Please draw the part from which a drone's 15 kg load hangs. All positions count from its middle, x to the side and y fore and aft.

Four clamps above carry it by M3 bolts at x = ±145 mm, y = ±70.5 and ±93.5 mm. Four hangers are screwed on below, each with two M3 screws 14 mm apart along x, round x = ±103 mm, y = ±96 mm. At full thrust each hanger pulls down with 90 N.

The legs leave 350 mm of width. Some sag under load does no harm, and a hard landing with the load aboard may bend the part; it is then replaced. Mass matters, since every gram is lifted on every flight. It gets wet and muddy. We build 120 aircraft a year with one each.

The load enters near the front and rear edges and leaves through clamps close by, so only those edges have to be strong. I cut the plate by laser from 2 mm 6061-T6 sheet, 320 x 218 mm, and open its middle with three windows of 80 x 116 mm. They save about 150 g, and the 20 mm ribs between them keep the plate in shape.

A strip 51 mm wide remains along the front and the rear. Each hanger pulls 42 mm inside its clamps, so 90 N makes 3.8 N m. Across a screw hole that gives about 120 MPa, under half of the yield.

The price is softness: with 15 kg at rest the strips sag by roughly 7 mm, which the brief allows.

All sixteen holes are 3.4 mm for M3. The windows' corners have 8 mm radii so that cracks don't start there. The edges are broken on the router, and the plate is anodised.

The model, in CadQuery:

```python
"""Cargo plate."""

import cadquery as cq

SIDES = (1, -1)
CLEAR = {2.2: 2.4, 2.5: 2.7, 3: 3.4, 4: 4.5, 5: 5.5, 6: 6.4}  # clearance hole by screw
SHEET = 2
WINDOW_R = 8
LEG_Y = 82
CARGO_PLATE = (320, 218, 6)
TRAY_CLAMP_X = 145
TRAY_BOLT_Y = 11.5
CARGO_WINDOWS = [(x, 0, 80, 116) for x in (-100, 0, 100)]
HANGER_XY = (103, 96)
HANGER_SCREW_X = 7
TRAY_CLAMPS = [(sx * TRAY_CLAMP_X, sy * LEG_Y) for sx in SIDES for sy in SIDES]
TRAY_BOLTS = [(x, y + s * TRAY_BOLT_Y) for x, y in TRAY_CLAMPS for s in SIDES]
HANGERS = [(sx * HANGER_XY[0], sy * HANGER_XY[1]) for sx in SIDES for sy in SIDES]
HANGER_SCREWS = [(x + s * HANGER_SCREW_X, y) for x, y in HANGERS for s in SIDES]

length, width, corner_r = CARGO_PLATE
plate = (
    cq.Workplane("XY")
    .rect(length, width)
    .extrude(SHEET)
    .edges("|Z")
    .fillet(corner_r)
)

for x, y, w, h in CARGO_WINDOWS:
    window = (
        cq.Workplane("XY")
        .center(x, y)
        .rect(w, h)
        .extrude(SHEET)
        .edges("|Z")
        .fillet(WINDOW_R)
    )
    plate = plate.cut(window)

screw_holes = (
    cq.Workplane("XY")
    .pushPoints(TRAY_BOLTS + HANGER_SCREWS)
    .circle(CLEAR[3] / 2)
    .extrude(SHEET)
)

result = plate.cut(screw_holes)
```
